Please design the member that runs front to back along each upper edge of a robot's box frame. We need 40 a year, and one design must serve left and right.

Measure from the middle of its length. It stands on two 20 mm square steel uprights centred at ±183, and the front and back sheets close the box at ±193. The uprights end 20 mm below the deck sheet that lies on top. Cross members of 20 mm square tube meet its inner side at ±183 and ±70.

The deck is held from above by 4.2 mm tapping screws at −150, 0 and 150, on the centre line. The side sheet is held from outside by two more at ±60, at half height.

When the tower on the deck is pulled, the members at ±70 push 375 N up on one and down on the other.

Only 20 mm of height is left between uprights and deck, and the members that meet it are 20 mm tube. So this is 20 x 20 x 1.5 mm square tube in S235, sawn to 386 mm so that its ends are level with the uprights' outer faces, and welded.

The pull makes a couple of 375 × 140 mm. The uprights answer with 143 N each, which gives 143 × 0.113 = 16 N m at the loaded points, or about 28 MPa.

The screws cut their own thread in the 1.5 mm wall, so each needs just a 3.3 mm pilot: three in the top wall and two in the outer one. Each row goes through one wall only. Both rows are symmetric about the middle, so the rail turned end for end serves the other side.

The model, in build123d:

```python
"""Top rail. Its length lies along Z, from the middle; +Y is up, toward the deck, and +X is outward, toward the side sheet."""

from build123d import *

UP = (Align.CENTER, Align.CENTER, Align.MIN)
PILOT = 3.3  # for tapping screws 4.2
TUBE, TUBE_WALL, TUBE_R = 20, 1.5, 3
FRAME = 386
SCREW_Y = 150  # deck screws
EDGE_SCREW_Y = 60
DECK_SCREW_YS = (-SCREW_Y, 0, SCREW_Y)


def square_tube(length, *rows):
    """Frame tube along Z. Each row is (wall, diameter, places along the tube): holes through that one wall."""
    with BuildPart() as tube:
        with BuildSketch():
            RectangleRounded(TUBE, TUBE, TUBE_R)
            RectangleRounded(TUBE - 2 * TUBE_WALL, TUBE - 2 * TUBE_WALL, TUBE_R - TUBE_WALL, mode=Mode.SUBTRACT)
        extrude(amount=length / 2, both=True)
        for wall, d, places in rows:
            with Locations(*[Plane((0, 0, z), z_dir=wall).location for z in places]):
                Cylinder(d / 2, TUBE, align=UP, mode=Mode.SUBTRACT)
    return tube.part


TOP_RAIL_HOLES = [((0, 1, 0), PILOT, DECK_SCREW_YS), ((1, 0, 0), PILOT, (-EDGE_SCREW_Y, EDGE_SCREW_Y))]

result = square_tube(FRAME, *TOP_RAIL_HOLES)
```
